We need 400 a year of a lever for the wider jaw of a timber grapple. Cylinder and link both act on one pin, and this lever carries the pin between them and passes its force into the jaw.

Positions are from the jaw's pivot axis, x outward and y up with the jaw open:

- Pin: 40 mm, at (−58, 56).
- Cross tube: 80 mm outside, at (82, 66).
- Gusset plate: slopes down outward at 20° and starts 33 mm outward of the tube's centre, measured along the slope. Its underside lies 32 mm below that centre, square to the slope.
- The bush flanges of cylinder and link stand 22 mm apart, one on each side, and must turn freely.
- The pivot pins end short of this lever.
- Worst load: 113 kN on the pin, nearly square to the line from pin to tube, when this jaw alone stalls.
- Shocks, mud and frost.

The pin pushes with 113 kN about 100 mm from the tube's near edge. I make the lever one deep plate from pin to tube, 129 mm deep at that edge. At 20 mm thick, 113 kN × 100 mm over 20 × 129²/6 gives about 200 MPa. Where the plate meets the tube I estimate roughly twice that, still to be tested. S355 would yield there, so it is wear steel of 450 HB, laser-cut and preheated for welding.

The 20 mm plate leaves 1 mm beside each bush flange. The edge round the pin has a 38 mm radius, for 18 mm of wall. The outline also runs round the pivot axis with a 42 mm radius to gain depth, but has no hole there, as no pin reaches it.

The plate hugs the tube from the inside and wraps beneath it to end against the gusset's underside, so the weld isn't left to the tube alone. The pin hole is bored once the jaw is welded, in line with the other ears.

CAD program (FreeCAD, mm):

```python
"""Outer middle ear."""

import FreeCAD as App
import Part
from FreeCAD import Vector
from math import acos, atan2, cos, degrees, dist, radians, sin

SHARED_AT = (-58, 56)       # outer jaw: rod eye and link
WELD_GAP = 0.4              # on the diameter, for a hole all round a tube; this lever lies against one side of its tube and takes half
TUBE_D = 80
OUTER_TUBE_AT = (82, 66)
EAR_R, EAR_PIVOT_R, MIDDLE_EAR_T = 38, 42, 20
EAR_FOOT_AT, EAR_FOOT_R = 44, 28                # each ear wraps under its tube and ends on the gusset
OUTER_ROOT = (OUTER_TUBE_AT, 34)                # the circle in the tube that the ear's edges run to
GUSSET_T = 10
GUSSET_DROP = 22
OUTER_GUSSET_SLOPE = -20
PIN_D = 40
UP = Vector(0, 0, 1)


def polar(radius, angle):
    return Vector(radius * cos(radians(angle)), radius * sin(radians(angle)), 0)


def belt(circles):
    """The outline that a belt takes round circles (centre, radius), listed anticlockwise."""
    normals = []
    for (a, ra), (b, rb) in zip(circles, circles[1:] + circles[:1]):
        normals.append(degrees(atan2(b[1] - a[1], b[0] - a[0]) - acos((ra - rb) / dist(a, b))))
    edges = []
    for i, (at, radius) in enumerate(circles):
        centre = Vector(*at, 0)
        start, end = normals[i - 1], normals[i]
        middle = start + (end - start) % 360 / 2
        edges.append(Part.Arc(*[centre + polar(radius, angle) for angle in (start, middle, end)]).toShape())
        next_at, next_radius = circles[(i + 1) % len(circles)]
        edges.append(Part.LineSegment(centre + polar(radius, end),
                                      Vector(*next_at, 0) + polar(next_radius, end)).toShape())
    return Part.Face(Part.Wire(edges))


PIVOT_AT = (0, 0)

under_gusset = (App.Placement(Vector(*OUTER_TUBE_AT, 0), App.Rotation(UP, OUTER_GUSSET_SLOPE))
                * App.Placement(Vector(0, -GUSSET_DROP - GUSSET_T, 0), App.Rotation()))
foot = under_gusset.multVec(Vector(EAR_FOOT_AT, 0, 0))

lever = belt([OUTER_ROOT, (SHARED_AT, EAR_R), (PIVOT_AT, EAR_PIVOT_R),
              ((foot.x, foot.y), EAR_FOOT_R)]).extrude(UP * MIDDLE_EAR_T)

gusset_space = Part.makeBox(TUBE_D, TUBE_D, MIDDLE_EAR_T)
gusset_space.Placement = under_gusset
lever = lever.cut(gusset_space)

for at, d in [(OUTER_TUBE_AT, TUBE_D + WELD_GAP / 2), (SHARED_AT, PIN_D)]:
    lever = lever.cut(Part.makeCylinder(d / 2, MIDDLE_EAR_T + 2, Vector(*at, -1)))

result = lever.removeSplitter()
Part.show(result)
```
